Design the top cover of a toy robot car with a touch screen in its roof. Heights are from the seam; (x, y) from the centre, y rearward, +x the car's left; all in mm.
- Frame: outline 50 × 70.5, corners 4.5; locating lips 1.6 inside it; wheel arches of radius 15.3 about an axle 9.2 below the seam.
- Four 1.7 mm screws from below at (±7.35, −28.5), (±8.2, 28.5), tips at 9.2; main board's top at 3.2.
- Display 45.8 × 51 with 1.4 glass, which is 39.8 × 51 and centred at x 1.1; visible area 35 × 47, centred at x 2.6.
- Light board: top at 13.6, screwed at (±14.6, ±28.5). Its 2 mm thick light guide must show round the whole roof.
- Rear, on the main board: USB-C receptacle 8.94 × 3.26 at x 0; 2 × 2 switch lever, its centre moving from x 15.2 to 17.2, height 5.5; charge lights at x −13.4.
- Side sensors at y −26.7, height 10.7.
- Front accessory hooks, 5 wide, at x ±13.2, height 6.6.
- A hand leans on it with 100 N.

The roof has to hold a screen and a ring of light with little left between them. I mould it in ABS with 1.5 mm walls, a 1.2 mm roof and 1° of draft.

Twelve windows, 2.1 mm wide, follow the roof's edge. Bridges of 2.6 mm and the screw pillars carry the middle of the roof. If the bridges alone shared 100 N evenly, each would take 8.3 N over 2.1 mm: 17.5/0.62 = 28 MPa, which ABS bears. The screen's opening is 35.6 × 47.4 mm. Because it is off centre, the strip at its left is only 0.7 mm wide, the place to watch in moulding and in use.

Arches and rear openings run down to the seam and need no slides. The side holes and the two front pockets do. The pockets are 0.4 mm deep at the lower edge and 1.0 at the upper, so the wall stays closed; how well a hook holds in them is to be tested.

Four pillars reach down to the main board and take each case screw to a depth of 6 mm. Shorter bosses take the light board.

CAD program (build123d, mm):

```python
"""Upper shell. z = 0 is the ground; the seam lies at z = 22.2."""

import math
from functools import cache
from build123d import *

SIDES = (1, -1)
DRAFT, RIB_DRAFT = 1.0, 0.5
LEAN = math.tan(math.radians(DRAFT))
GAP = 0.1  # between mouldings that nest
LEAD_IN = 0.3
WIDTH, LENGTH, HEIGHT, CORNER_R = 50, 70.5, 40, 4.5
BOTTOM = 2.2
TOP = BOTTOM + HEIGHT
TOP_R = 4
BAND_Z, BAND = 20.6, 1.6
SEAM = BAND_Z + BAND
UPPER_WALL, ROOF, ROOF_R = 1.5, 1.2, 2.1
CEILING = TOP - ROOF
LIP = 1.0
SCREEN_X0, SCREEN_X1, SCREEN_L = -15.2, 20.4, 47.4
LIGHT_OUT = 1.8
LIGHT_IN = 3.9
LIGHT_L, LIGHT_GAP = 16.2, 2.6
LIGHT_PITCH = LIGHT_L + LIGHT_GAP
CATCH_X, CATCH_Z, CATCH_W, CATCH_H = 13.2, 28.8, 5.6, 2.0
CATCH_DEPTHS = (0.4, 1.0)
EYE_Y, EYE_Z, EYE_D, EYE_SINK = -26.7, 32.9, 3.3, 0.6  # side openings
WELL_X = 18.4
AXLE_Z = 13
ARCH_OUT = 15.3
PILOT_D = 1.35
BOSS_D = 3.8
SHORT_SCREW = 6
TIP_ROOM = 0.5
CASE_SCREWS = [(s * x, y) for x, y in ((7.35, -28.5), (8.2, 28.5)) for s in SIDES]
LIGHT_SCREWS = [(s * 14.6, t * 28.5) for t in SIDES for s in SIDES]
PILLAR_D = 4.2
THIN_BOARD = 0.8
MAIN_Z = 24.4
MAIN_T = 1.0
MAIN_TOP = MAIN_Z + MAIN_T
LIGHT_BOARD_Z = 35
LIGHT_BOARD_TOP = LIGHT_BOARD_Z + THIN_BOARD
DISPLAY_L = 51
GLASS_X, GLASS_W, GLASS_T = 1.1, 39.8, 1.4  # its cover glass with the touch film
USB_W = 8.94
USB_H = 3.26
CHARGE_X, CHARGE_W = -13.4, 3.6  # the opening for the two charge lights
SWITCH_X = 16.2
LEVER = 2
LEVER_Z = 2.3
THROW = 2
REAR_OPENINGS = [  # x, width, sill, top, corner radius
    (0, USB_W + 0.6, MAIN_TOP - 0.2, MAIN_TOP + USB_H + 0.3, 1.8),
    (SWITCH_X, LEVER + THROW + 0.6, MAIN_TOP + LEVER_Z - LEVER / 2 - 0.3, MAIN_TOP + LEVER_Z + LEVER / 2 + 0.3, 0.5),
    (CHARGE_X, CHARGE_W, MAIN_TOP, MAIN_TOP + 1.4, 0.5)]


def plan(inset, z=0):
    """The body's outline, drawn in by inset."""
    with BuildSketch(Plane.XY.offset(z)) as sketch:
        RectangleRounded(WIDTH - 2 * inset, LENGTH - 2 * inset, CORNER_R - inset)
    return sketch.sketch


def discs(points, d, z=0):
    with BuildSketch(Plane.XY.offset(z)) as sketch:
        with Locations(*points):
            Circle(d / 2)
    return sketch.sketch


def patches(points, w, l, z=0, r=0):
    with BuildSketch(Plane.XY.offset(z)) as sketch:
        with Locations(*points):
            RectangleRounded(w, l, r) if r else Rectangle(w, l)
    return sketch.sketch


def section(points, plane=Plane.XZ):
    with BuildSketch(plane) as sketch:
        with BuildLine():
            Polyline(*points, close=True)
        make_face()
    return sketch.sketch


def pilots(points, z, depth, d=PILOT_D):
    """Cored holes for thread-forming screws, with a lead-in; a negative depth goes down."""
    r, way = d / 2, math.copysign(1, depth)
    with BuildPart() as pin:
        revolve(section([(0, 0), (r + LEAD_IN, 0), (r + 0.02, way * LEAD_IN), (r + 0.02 - abs(depth) * LEAN * 0.55, depth), (0, depth)]), Axis.Z)
    return [Pos(x, y, z) * pin.part for x, y in points]


def wall_y(z):
    """The upper shell's end wall at height z."""
    return LENGTH / 2 - (z - SEAM) * LEAN


@cache
def upper_skin(sunk=0):
    with BuildPart() as skin:
        extrude(plan(sunk, SEAM), TOP - sunk - SEAM, taper=DRAFT)
        fillet(skin.edges().group_by(Axis.Z)[-1], TOP_R - sunk)
    return skin.part


@cache
def upper_room():
    with BuildPart() as room:
        extrude(plan(UPPER_WALL, SEAM), CEILING - SEAM, taper=DRAFT)
        fillet(room.edges().group_by(Axis.Z)[-1], ROOF_R)
    return room.part


@cache
def upper_notches():
    """The wheel arches and the openings for socket, switch and charge lights, all open to the lower edge."""
    rear = Plane.XZ.offset(-(LENGTH / 2 - 3))
    with BuildPart() as notches:
        with BuildSketch(Plane.YZ.offset(WELL_X)):
            with Locations((0, AXLE_Z)):
                Circle(ARCH_OUT + GAP)
        extrude(amount=WIDTH / 2)
        mirror(about=Plane.YZ)
        for x, w, _, top, r in REAR_OPENINGS:
            with BuildSketch(rear) as opening:
                with Locations((x, SEAM - 1)):
                    Trapezoid(w + 0.3, top - SEAM + 1, 90 - DRAFT, align=(Align.CENTER, Align.MIN))
                fillet(opening.vertices().group_by(Axis.Y)[-1], r)
            extrude(amount=-WIDTH / 2)
    return notches.part


def light_bars(width, z):
    """The twelve bridges between the light segments."""
    with BuildSketch(Plane.XY.offset(z)) as bars:
        with Locations(*[(s * WIDTH / 2, (k - 1.5) * LIGHT_PITCH) for s in SIDES for k in range(4)]):
            Rectangle(2 * LIGHT_IN + 1, width)
        with Locations(*[(s * LIGHT_PITCH / 2, t * LENGTH / 2) for s in SIDES for t in SIDES]):
            Rectangle(width, 2 * LIGHT_IN + 1)
    return bars.sketch


@cache
def catches():
    """Two blind pockets in the front wall, deeper at the top, where an accessory hooks in."""
    face = Plane.XZ.offset(wall_y(CATCH_Z)).shift_origin((CATCH_X, -wall_y(CATCH_Z), CATCH_Z))
    low, high = CATCH_DEPTHS
    with BuildPart() as pocket:
        with BuildSketch(face.offset(-high)):
            RectangleRounded(CATCH_W, CATCH_H, 0.2)
        extrude(amount=high - LEAD_IN)
        split(bisect_by=Plane(face.offset(-(low + high) / 2).origin, z_dir=(0, -CATCH_H, high - low)), keep=Keep.TOP)
        for out, grow in ((-LEAD_IN, 0), (LEAD_IN, 2 * LEAD_IN)):
            with BuildSketch(face.offset(out)):
                RectangleRounded(CATCH_W + 2 * grow, CATCH_H + 2 * grow, 0.2 + grow)
        loft()
        mirror(about=Plane.YZ)
    return pocket.part


@cache
def eye_holes():
    face, r = WIDTH / 2 - (EYE_Z - SEAM) * LEAN, EYE_D / 2
    with BuildPart() as holes:
        profile = [(face - 2, 0), (face - 2, r), (face - EYE_SINK, r), (face + EYE_SINK, r + 2 * EYE_SINK), (face + EYE_SINK, 0)]
        revolve(section(profile, Plane((0, EYE_Y, EYE_Z))), Axis((0, EYE_Y, EYE_Z), (1, 0, 0)))
        mirror(about=Plane.YZ)
    return holes.part


def light_pilots():
    return pilots(LIGHT_SCREWS, LIGHT_BOARD_TOP, SHORT_SCREW - THIN_BOARD + TIP_ROOM)


with BuildPart() as shell:
    add(upper_skin())
    add(upper_room(), mode=Mode.SUBTRACT)
    add(upper_notches(), mode=Mode.SUBTRACT)
    extrude(patches([((SCREEN_X0 + SCREEN_X1) / 2, 0)], SCREEN_X1 - SCREEN_X0, SCREEN_L, TOP, 0.5), -ROOF, mode=Mode.SUBTRACT)
    fillet(shell.edges(Select.LAST).group_by(Axis.Z)[-1], LEAD_IN)
    with BuildSketch(Plane.XY.offset(TOP)):
        add(plan(LIGHT_OUT))
        add(plan(LIGHT_IN), mode=Mode.SUBTRACT)
        add(light_bars(LIGHT_GAP, 0), mode=Mode.SUBTRACT)
    extrude(amount=-TOP_R, mode=Mode.SUBTRACT)
    add(catches(), mode=Mode.SUBTRACT)
    add(eye_holes(), mode=Mode.SUBTRACT)
    # Pillars for the case screws, bosses for the light board, stops round the display
    extrude(discs(CASE_SCREWS, PILLAR_D, CEILING), MAIN_TOP - CEILING, taper=RIB_DRAFT)
    add(pilots(CASE_SCREWS, MAIN_TOP, CEILING - MAIN_TOP - ROOF), mode=Mode.SUBTRACT)
    extrude(discs(LIGHT_SCREWS, BOSS_D, CEILING), LIGHT_BOARD_TOP - CEILING, taper=RIB_DRAFT)
    add(light_pilots(), mode=Mode.SUBTRACT)
    stop_x, stop_y = GLASS_X - GLASS_W / 2 - GAP - LIP / 2, DISPLAY_L / 2 + GAP + LIP / 2
    extrude(patches([(stop_x, s * LIGHT_PITCH) for s in SIDES], LIP, 5, CEILING), 2 * GAP - GLASS_T, taper=3)
    extrude(patches([(s * 18.8, t * stop_y) for s in SIDES for t in SIDES], 2.4, LIP, CEILING), -2, taper=3)

result = shell.part
```
